- Bottom of a 1 kg lift-out battery. Datum: the battery's middle, and the lower faces of its two metal ends, z = 0.
- Ends: 50 wide, corners R4, outer faces at y ±99.5, M4 threads at (±21, ±94.5). Each has a groove, 16 wide and 3.5 deep, for an upright rib in the robot.
- In the robot the battery stands on two ledges, 15.4 wide, y 88 to 96, tops at z −4.
- Power board: upright on x 0, 1.6 thick, 184.8 long, lower edge at z −2.5. It must be held there. Its contact tongue, 53 wide, reaches z −12.5.
- The tongue enters a socket 59 × 9.4 whose top is at z −5.4. Within y ±55, other parts lie below z −14.7.
- Lifting out pulls the board down with 20 N.
- Out of the robot the battery stands on a table, and the tongue must not touch it.
- Cells at 50 V: no conducting material.
- 20 a year.

The floor has to insulate, hold the board and protect the tongue, so it is printed in PETG as one piece. The ledges and the ends fix the plate's thickness at 4 mm.

A groove 1.9 mm wide and 2.5 mm deep takes the board's lower edge, with a 0.5 mm lead-in. The 1.5 mm left under it carries the 20 N when the tongue leaves its socket. In the middle the groove opens right through over 55 mm for the tongue.

Round the tongue runs a skirt, 50 × 104 mm with a 2.4 mm wall. It goes down 10 mm to z −14, which is 1.5 mm past the tongue and still clear of what lies below. Inside it is 45 × 99 mm, so it passes round the socket. The battery stands on it when it is out.

Notches in both ends, 16.4 mm wide and 3.7 mm deep, let the ribs through. It is printed upside down, so the skirt rises from the flat plate.

The part in build123d (millimetres):

```python
"""Pack floor. Holds the power board's lower edge in a groove. Out of the robot the pack stands on the skirt, which reaches 1.5 past the tongue and shrouds it. Here z = 0 is the plate's lower face, which is z -4 in the brief"""

from build123d import *

M4_CLEAR = 4.5
WHEEL_TURN = {(1, -1): -5.5, (-1, -1): 16, (1, 1): 5, (-1, 1): 0}
TONGUE_W = 53
PACK_W = 50
PACK_L = 199
PACK_CORNER = 4
FLOOR_T, FLOOR_GROOVE, SKIRT_L, SKIRT_H, SKIRT_WALL = 4, 2.5, 104, 10, 2.4
GROOVE_W = 16
GROOVE_DEEP = 3.5
BOARD_SLOT = 1.9
BOARD_SLOT_FLOOR = 6.8
LID_SCREW = (21, 94.5)
PACK_BOARD_L = PACK_L - 2 * (BOARD_SLOT_FLOOR + 0.3)
DOWN = (Align.CENTER, Align.CENTER, Align.MAX)
CORNERS = list(WHEEL_TURN)


def four(x, y):
    return [(sx * x, sy * y) for sx, sy in CORNERS]


with BuildPart() as floor:
    with BuildSketch():
        RectangleRounded(PACK_W, PACK_L, PACK_CORNER)
        with GridLocations(0, PACK_L, 1, 2):
            RectangleRounded(GROOVE_W + 0.4, 2 * GROOVE_DEEP + 0.4, 0.75, mode=Mode.SUBTRACT)
        with Locations(four(*LID_SCREW)):
            Circle(M4_CLEAR / 2, mode=Mode.SUBTRACT)
    extrude(amount=FLOOR_T)
    with Locations((0, 0, FLOOR_T)):
        Box(BOARD_SLOT, PACK_BOARD_L + 1.6, FLOOR_GROOVE, align=DOWN, mode=Mode.SUBTRACT)
        Box(BOARD_SLOT, TONGUE_W + 2, FLOOR_T, align=DOWN, mode=Mode.SUBTRACT)
    chamfer([e for e in floor.edges().group_by(Axis.Z)[-1].filter_by(Axis.Y) if abs(e.center().X) < BOARD_SLOT], 0.5)
    with BuildSketch():
        RectangleRounded(PACK_W, SKIRT_L, PACK_CORNER)
        RectangleRounded(PACK_W - 2 * SKIRT_WALL, SKIRT_L - 2 * SKIRT_WALL, PACK_CORNER - SKIRT_WALL, mode=Mode.SUBTRACT)
    extrude(amount=-SKIRT_H)
    chamfer(floor.faces().sort_by(Axis.Z)[0].outer_wire().edges(), 0.6)

result = floor.part
```
